An emergency stop button must sit in the end wall of a warehouse robot where a flat hand can strike it and gloved fingers can twist it free, yet a wall that the robot bumps into must not. The button needs a 22.3 mm hole to IEC 60947-5-1, its 40 mm head rises 28 mm above the face it is mounted on, and it is clamped from behind by a nut 27 mm across flats; the end wall is a 3 mm ABS skin with a round opening of 84.4 mm, and the robot's bumper stands about 16 mm proud of it. The bumper is soft: when the loaded robot meets a wall at 0.1 m/s, it gives about 8 mm before the robot stands. We need 1,000 a year, for indoor use.

The head is too tall to mount on the wall: 28 mm would stand 12 mm beyond the bumper. The cup sinks it. With the floor 21 mm below the wall's face, the crown stands 7 mm out of the wall, 5 mm above the cup's lip and about 9 mm behind the bumper's line. When the bumper has given its 8 mm, just under 1 mm is left between the crown and the wall.

An inside width of 76 to 80 mm leaves about 19 mm all round the head for gloved fingers. The 92 mm lip covers the edge of the opening and gives a face to bond to the skin, ABS on ABS.

At 1,000 a year a small mould pays. The wall is close to 2 mm throughout, from 1.8 mm at the rim's rounding to 2.5 mm at the floor's outer corner, so it cools almost evenly. The sides flare by 5 degrees and release easily, and the mould's halves part at the back of the lip, where the line is hidden against the skin. The rims are rounded.

The cup is moulded in yellow ABS. It is the background of a red emergency stop, for which ISO 13850 asks yellow wherever practicable; a cup in the orange of the skin around it would miss that. The colour goes right through, so the cup needs no paint and a scratch stays yellow.

The model, in CadQuery:

```python
"""Button cup, moulded in yellow ABS."""

import cadquery as cq

TRIM_WALL, TRIM_LIP = 2, 4  # the cup's wall, and how far its lip reaches past CUP_D on each side
CUP_D = 84
CUP_DEPTH = 23
STOP_HOLE = 22.3  # IEC 60947-5-1 panel hole


def make_button_cup():
    lip, floor, wall = CUP_D + 2 * TRIM_LIP, CUP_D - 4, 2 * TRIM_WALL
    outline = [(STOP_HOLE, -CUP_DEPTH), (floor, -CUP_DEPTH), (CUP_D, 0), (lip, 0), (lip, TRIM_WALL), (CUP_D - wall, TRIM_WALL),
               (floor - wall, TRIM_WALL - CUP_DEPTH), (STOP_HOLE, TRIM_WALL - CUP_DEPTH)]
    inner, outer = cq.selectors.RadiusNthSelector(0), cq.selectors.RadiusNthSelector(-1)
    return (
        cq.Workplane("XZ")
        .polyline([(d / 2, z) for d, z in outline])
        .close()
        .revolve(360, (0, 0, 0), (0, 1, 0))
        .faces(">Z").edges(inner).fillet(3)  # mouth
        .faces("|Z").faces(">Z[1]").edges(outer).fillet(1)  # inside of the floor
        .faces("<Z").edges(outer).fillet(2)  # underside of the floor
        .faces(">Z").edges(outer).fillet(1.2)  # rim of the lip
    )


result = make_button_cup()
```
